Design the lower half of a slide-in battery pack, with its latch; 300,000 a year. Datum: body centreline at the tail face, Y forward, Z up from the ground; mm.

- Two rails at x ±10.4 carry the pack at z 16.98.
- The last guide, at y 53, is 28.4 wide. The plug's face is at y 63.2.
- Under the rails is a deck, z 8.5 to 9.6. Its opening, 17.2 wide, has its rear edge at y 18.2; latch there.
- The thumb reaches the pack through a belly notch, 16.7 wide at z 6.4 and 9 long.
- The tail opening above z 15.55 is about 31 wide and reaches z 34.9; close it.
- A lid is welded on at z 27.5.
- Inside: a 25 x 40 x 7.5 cell on 0.8 tape, and a 25.4 x 19.3 board with its underside at z 23.6, pegged at (−10, 59.2) and (10, 45.4). Its sockets face +X at y 53.2 and forward at x 0.

The pack weighs 22 g and must stay in when dropped.

Cell box, latch and tail cover can be one ABS moulding if the latch hangs below a closed floor. Two side cores form the room between them, and the floor keeps the latch away from the soft cell.

The box is 28.2 mm wide with 1 mm walls, 0.1 mm clear of the last guide on each side. Its nose narrows by 1 mm a side over the last 3 mm, so it finds the guide.

The latch is a tongue 8.2 mm wide and 1.5 mm thick that runs forward over the deck. Its barb drops 0.85 mm into the opening, with 0.4 mm of play behind it. Pressing the ribbed pad upward lifts the barb out, at an estimated 4 N. Slits 0.8 mm wide free the pad from the foot around it.

The tail cap is 30.4 mm wide. Posts and pegs carry the board, and notches in the rim clear its sockets.

The model, in FreeCAD:

```python
"""Battery tray. Y counts from 58.2 mm ahead of the tail face, which is thus at y = -58.2; X and Z are as in the brief."""

import math
import FreeCAD as App
import Part
from FreeCAD import Vector


def pair(x, *rest):
    return [(x, *rest), (-x, *rest)]


WALL = 1.0
SHELL_WALL = 1.1
DRAFT = 1.0
RIB_DRAFT = 0.6
RIB = 1.1
LEAD_IN = 0.3
REAR_LEVEL = 6
ROOT_TOP = 9.5
FOLD_END_PLAY = 0.05
REAR_SEAM = REAR_LEVEL + ROOT_TOP + FOLD_END_PLAY
TAIL_Y = -58.2
BELLY_Z = 6.4
DECK_Z = 8.5
TAIL_EDGE = 1.1
RAIL_X = 10.4
PACK_HALF = 14.1
PACK_Z = 17
PACK_SEAM = 27.5
PACK_FRONT = 5
PACK_NOSE_R = 1.4
NOSE_RUN = 3
NOSE_TAPER = 1
CAP_HALF, CAP_HEIGHT, FOOT_HALF = 15.2, 34.7, 8.1
FOOT_NOSE, FOOT_SHOULDER, THUMB_HALF, THUMB_SLIT = -49.7, -54, 4.1, 0.8
LATCH_ROOT = -56
LATCH_TIP = -36.6
LATCH_CATCH = -40
LATCH_PLAY = 0.4
LATCH_T = 1.5
LATCH_BARB = 0.85
LATCH_STEP = -51.7
PLUG_SIZE = (8, 5, 3)
BOARD_T = 0.8
PACK_BOARD_Y = PACK_FRONT - 20
PACK_BOARD_Z = 23.6
PACK_HOLES = [(-10, 16), (10, 2.2)]
USB_Y = 10
PLUG_Z = PACK_BOARD_Z + BOARD_T
FAR = 100


def slope(degrees):
    return math.tan(math.radians(degrees))


def both_sides(half):
    """A whole outline from its right half."""
    return [*half, *((-x, *rest) for x, *rest in reversed(half))]


def oblong(x0, x1, y0, y1, radius=0):
    return [(x0, y0, radius), (x1, y0, radius), (x1, y1, radius), (x0, y1, radius)]


def outline(corners, z, inset=0.0):
    """A closed wire at height z through convex, counterclockwise corners (x, y) or (x, y, radius), moved in by inset."""
    points, turns = [Vector(c[0], c[1], z) for c in corners], []
    for k, corner in enumerate(corners):
        come = (points[k] - points[k - 1]).normalize()
        go = (points[(k + 1) % len(points)] - points[k]).normalize()
        angle = math.atan2(come.cross(go).z, come.dot(go))
        inward = Vector(0, 0, 1).cross(come + go).normalize()
        tip = points[k] + inward * (inset / math.cos(angle / 2))
        if len(corner) > 2 and corner[2]:
            radius = corner[2] - inset
            run, sag = radius * math.tan(angle / 2), radius * (1 / math.cos(angle / 2) - 1)
            turns.append([tip - come * run, tip + inward * sag, tip + go * run])
        else:
            turns.append([tip])
    edges = []
    for turn, following in zip(turns, [*turns[1:], turns[0]]):
        if len(turn) > 1:
            edges.append(Part.Arc(*turn).toShape())
        edges.append(Part.LineSegment(turn[-1], following[0]).toShape())
    return Part.Wire(edges)


def drafted(corners, z0, z1, draft=DRAFT, inset=0.0):
    """An outline at z0 that draws in toward z1."""
    far = outline(corners, z1, inset + slope(draft) * abs(z1 - z0))
    return Part.makeLoft([outline(corners, z0, inset), far], True, True)


def rib(corners, tip, root):
    """An outline at its tip that thickens toward its root."""
    return drafted(corners, tip, root, -RIB_DRAFT)


def boss(x, y, d, tip, root, nose=0.0):
    """A round post of diameter d at its tip, thicker toward its root; nose chamfers the tip."""
    post = Part.makeCone(d / 2 + slope(RIB_DRAFT) * (tip - root), d / 2, tip - nose - root, Vector(x, y, root))
    if nose:
        post = post.fuse(Part.makeCone(d / 2, d / 2 - nose, nose, Vector(x, y, tip - nose)))
    return post


def across(corners, x0=-FAR, x1=FAR):
    """A side profile (Y, Z) that runs from x0 to x1."""
    points = [Vector(x0, y, z) for y, z in corners]
    return Part.Face(Part.makePolygon(points + points[:1])).extrude(Vector(x1 - x0, 0, 0))


def along(corners, y0=-FAR, y1=FAR):
    """A cross profile (X, Z) that runs from y0 to y1."""
    points = [Vector(x, y0, z) for x, z in corners]
    return Part.Face(Part.makePolygon(points + points[:1])).extrude(Vector(0, y1 - y0, 0))


def tail_y(z):
    """The tail leans out from the belly to the seam."""
    return TAIL_Y + 0.6 * (REAR_SEAM - z) / (REAR_SEAM - BELLY_Z)


def foot_plan(half, nose, shoulder, z):
    """The round-nosed foot of the battery, which lies in a notch of the belly."""
    rear = TAIL_Y - 4
    points = [Vector(-half, shoulder, z), Vector(-half, rear, z), Vector(half, rear, z), Vector(half, shoulder, z)]
    lines = [Part.LineSegment(a, b).toShape() for a, b in zip(points, points[1:])]
    return Part.Wire([*lines, Part.Arc(points[3], Vector(0, nose, z), points[0]).toShape()])


PACK_REAR = TAIL_Y + 0.2
PACK_NOSE = [(PACK_HALF, PACK_FRONT - NOSE_RUN), (PACK_HALF - NOSE_TAPER, PACK_FRONT, PACK_NOSE_R)]
PACK_PLAN = both_sides([(PACK_HALF, PACK_REAR), *PACK_NOSE])
PACK_PEGS = [(x, PACK_BOARD_Y + y) for x, y in PACK_HOLES]
LATCH_Z = DECK_Z + SHELL_WALL + 0.05


def pack_notches():
    """Mouths of the Micro-USB B socket and of the battery socket."""
    return [
        rib(oblong(PACK_HALF - 1.6, PACK_HALF + 2, PACK_BOARD_Y + USB_Y - 4.2, PACK_BOARD_Y + USB_Y + 4.2), PLUG_Z - 0.4, PACK_SEAM + 1),
        rib(oblong(-PLUG_SIZE[0] / 2 - 0.15, PLUG_SIZE[0] / 2 + 0.15, PACK_FRONT - 1.6, PACK_FRONT + 2), PLUG_Z - 0.1, PACK_SEAM + 1),
    ]


def foot_block(top):
    """The plan of the foot, from the belly up to that height."""
    return Part.makeLoft([foot_plan(FOOT_HALF - 0.1, FOOT_NOSE + lean, FOOT_SHOULDER + lean, z) for lean, z in ((0, BELLY_Z), (slope(DRAFT) * (top - BELLY_Z), top))], True, True)


def latch_room(side):
    """The room between the foot and the closed floor; it widens toward that side."""
    floor = PACK_Z - slope(RIB_DRAFT) * (RAIL_X - RIB)
    profile = [(tail_y(BELLY_Z) + 1.1, BELLY_Z + LATCH_T), (LATCH_TIP + 1, BELLY_Z + LATCH_T), (LATCH_TIP + 1, floor), (PACK_REAR + 1.35, floor)]
    # a third of a turn about the diagonal takes X, Y, Z to Y, Z, X
    return rib(profile, 0, side * 45).rotated(Vector(0, 0, 0), Vector(1, 1, 1), 120)


def pack_body(inset=0.0):
    body = drafted(PACK_PLAN, PACK_SEAM, PACK_Z + inset, inset=inset)
    # the floor rises toward the nose
    start = PACK_Z + inset * math.hypot(NOSE_RUN, NOSE_TAPER) / NOSE_RUN
    low, high = (start + (y - PACK_FRONT + NOSE_RUN) * NOSE_TAPER / NOSE_RUN for y in (-FAR, FAR))
    return body.cut(across([(-FAR, low), (FAR, low), (FAR, high)]))


low, catch, barb, top = REAR_SEAM + 0.2, LATCH_CATCH + LATCH_PLAY, DECK_Z + SHELL_WALL - LATCH_BARB, LATCH_Z + LATCH_T
lean, edge, wide = slope(DRAFT) * THUMB_HALF, BELLY_Z + TAIL_EDGE, PACK_HALF - 0.4

cap = across([(TAIL_Y, low), (TAIL_Y - 0.3, PACK_SEAM), (TAIL_Y - 0.2, CAP_HEIGHT), (TAIL_Y + 0.95, CAP_HEIGHT), (TAIL_Y + 1.1, PACK_SEAM), (TAIL_Y + 0.95, low)])
cap = cap.common(along(both_sides([(CAP_HALF - 0.15, low), (CAP_HALF, PACK_SEAM), (CAP_HALF - 0.08, CAP_HEIGHT - 1.3), (CAP_HALF - 1.3, CAP_HEIGHT)])))
cap = cap.fuse(drafted(oblong(-wide, wide, TAIL_Y + 0.5, PACK_REAR + 2), PACK_Z + 0.5, low)).removeSplitter()

heel = across([(tail_y(BELLY_Z), BELLY_Z), (TAIL_Y, low), (TAIL_Y + 0.3, PACK_Z + 0.5), (PACK_REAR + 2, PACK_Z + 0.5), (PACK_REAR + 2, BELLY_Z)])
heel = heel.common(rib(oblong(0.1 - FOOT_HALF, FOOT_HALF - 0.1, -60, -50), BELLY_Z, PACK_Z + 1))

# the thumb pad runs on over the deck, and its barb drops into the deck's opening
latch = foot_block(top)
latch = latch.fuse(across([(FOOT_SHOULDER, LATCH_Z), (catch, LATCH_Z), (catch, barb), (catch + 0.5, barb), (LATCH_TIP, LATCH_Z + 0.2), (LATCH_TIP, top), (FOOT_SHOULDER, top)], -THUMB_HALF - 1, THUMB_HALF + 1)).removeSplitter()
latch = latch.common(drafted([(-THUMB_HALF, LATCH_STEP + lean), (0, LATCH_STEP), (THUMB_HALF, LATCH_STEP + lean), (THUMB_HALF, 0), (-THUMB_HALF, 0)], BELLY_Z, top, 0))
latch = latch.common(along([(-THUMB_HALF, 0), (THUMB_HALF, 0), (THUMB_HALF, top - lean), (0, top), (-THUMB_HALF, top - lean)]))

foot = foot_block(BELLY_Z + LATCH_T)
foot = foot.cut(Part.makeBox(20, 10, 10, Vector(-10, tail_y(BELLY_Z) + 0.5 - 10, BELLY_Z - 1)))
foot = foot.cut([Part.makeBox(THUMB_SLIT, 10, LATCH_T, Vector(x - THUMB_SLIT / 2, y, BELLY_Z)) for x, y in pair(THUMB_HALF + THUMB_SLIT / 2, LATCH_ROOT)])
thumb_ribs = []
for k in range(4):  # thumb ribs
    y = FOOT_NOSE - 1.3 - 1.6 * k
    thumb_ribs.append(drafted(oblong(-3.2, 3.2, y - 0.4, y + 0.4, 0.35), BELLY_Z, BELLY_Z - 0.4, 15))
foot = foot.multiFuse(thumb_ribs).removeSplitter()

tray = pack_body().multiFuse([cap, heel, foot]).removeSplitter()
tray = tray.fuse(drafted(oblong(-RAIL_X, RAIL_X, PACK_REAR + 1, LATCH_TIP + 0.9), PACK_Z + 0.5, PACK_Z - 0.3, 0)).removeSplitter()
tray = tray.cut([pack_body(WALL), *pack_notches(), latch_room(1), latch_room(-1)])
tray = tray.cut(across([(tail_y(edge) - 1, edge + 1), (tail_y(edge) - 1, 0), (tail_y(edge) + edge, 0)]))
tray = tray.fuse(latch).removeSplitter()
posts = [boss(x, y, 2.6, PACK_BOARD_Z, PACK_Z + WALL / 2) for peg in PACK_PEGS for x, y in pair(*peg)]
pegs = [boss(x, y, 1.4, PLUG_Z + 0.8, PACK_BOARD_Z, LEAD_IN) for x, y in PACK_PEGS]
tray = tray.multiFuse(posts + pegs).removeSplitter()

result = tray
Part.show(result)
```
